- Carries a machine's power electronics in a closed hull, and spreads the heat of two motor drivers. Everything should be mounted on the bench and lifted in as one.
- Datum: the middle of the bay, on the hull floor.
- Four posts, 14 mm high, tapped M6: 95 to each side at 132 ahead, and 72 to each side at 136 behind.
- Room: walls 267 to each side, a cross tube 217 ahead, ribs 160 behind. A fan hangs 22 above the floor from 145 behind; it can be fitted last, through the rear wall. The opening overhead is 460 wide, from 157 ahead to 158 behind.
- Units: two drivers, 100 × 150, on four M5 each (80 × 164); five smaller units on two M5 each; a receiver on two M4; a circuit board on four M3 (120 × 80).
- About 3.5 kg in all, with shaking from kerbs.
- Fan-cooled air, dry. 100 a year.

Heat decides the material. Aluminium conducts about two and a half times as well as mild steel, and 5052 needs no coating in dry air, so the drivers' feet sit on bare metal.

The plate measures 440 × 300 mm. That takes a driver at each side with the other units between and behind them, and leaves 10 mm to the ribs. It goes down through the opening with 10 mm free at each side, 7 ahead and 8 behind. The fan must go in after it, since the plate's rear edge reaches 5 mm under the fan. It is 6 mm thick: on 14 mm posts its top is at 20, which just passes under the fan, and an M5 thread gets more than its own diameter of depth.

All 24 unit holes are tapped in the plate itself. Nuts underneath could not be reached once it stands in the hull, and a unit can so be changed from above. Four 6.6 mm clearance holes match the posts.

The laser cuts the outline and post holes; the threads are drilled and tapped in a jig.

CAD program (CadQuery, mm):

```python
"""Equipment plate. Carries the electrics and spreads the drivers' heat.

The origin is the middle of its underside, 14 above the datum on the hull floor; y runs rearward.
The places below are measured from the hull's front, where the datum lies at GEAR_Y.
"""

import cadquery as cq

SIDES = (-1, 1)
CLEAR = {3: 3.4, 4: 4.5, 5: 5.5, 6: 6.6, 8: 9, 10: 11, 12: 13.5}
BATTERY_POLES = (60, -60)
GEAR_PLATE = (440, 300, 6)
GEAR_Y = 1242
GEAR_POSTS = [(s * x, y) for s in SIDES for x, y in ((95, 1110), (72, 1378))]
DRIVER_AT = [(s * 160, 1190) for s in SIDES]
DRIVER_EARS = [(a * 40, b * 82) for a in SIDES for b in SIDES]
FUSE_AT = (BATTERY_POLES[0], 1155)
FUSE_EARS = [(0, b * 52) for b in SIDES]
CONTACTOR_AT = (0, 1235)
CONTACTOR_EARS = [(a * 36, 0) for a in SIDES]
MINUS_AT, MINUS_EARS = (0, 1160), [(0, b * 24) for b in SIDES]
DIODE_AT = (160, 1340)
DIODE_EARS = [(0, b * 38) for b in SIDES]
CONVERTER_AT = (-15, 1338)
CONVERTER_EARS = [(0, b * 44) for b in SIDES]
RECEIVER_AT = (-70, 1165)
RECEIVER_EARS = [(0, b * 40) for b in SIDES]
BOARD = (130, 90, 1.6)
BOARD_AT = (-150, 1338)
BOARD_HOLES = [(a * (BOARD[0] / 2 - 5), b * (BOARD[1] / 2 - 5)) for a in SIDES for b in SIDES]
GEAR_SCREWS = [(m, x + u, y + v) for m, (x, y), ears in [(5, DRIVER_AT[0], DRIVER_EARS), (5, DRIVER_AT[1], DRIVER_EARS), (5, FUSE_AT, FUSE_EARS), (5, CONTACTOR_AT, CONTACTOR_EARS),
               (5, MINUS_AT, MINUS_EARS), (5, DIODE_AT, DIODE_EARS), (5, CONVERTER_AT, CONVERTER_EARS), (4, RECEIVER_AT, RECEIVER_EARS), (3, BOARD_AT, BOARD_HOLES)] for u, v in ears]

plate = (
    cq.Workplane("XY")
    .rect(*GEAR_PLATE[:2])
    .extrude(GEAR_PLATE[2])
    .edges("|Z")
    .fillet(10)
    .faces(">Z")
    .workplane(origin=(0, 0, 0))
    .pushPoints([(x, y - GEAR_Y) for x, y in GEAR_POSTS])
    .hole(CLEAR[6])
)
for size in (3, 4, 5):
    plate = (
        plate.faces(">Z")
        .workplane(origin=(0, 0, 0))
        .pushPoints([(x, y - GEAR_Y) for m, x, y in GEAR_SCREWS if m == size])
        .hole(size)
    )

result = plate
```
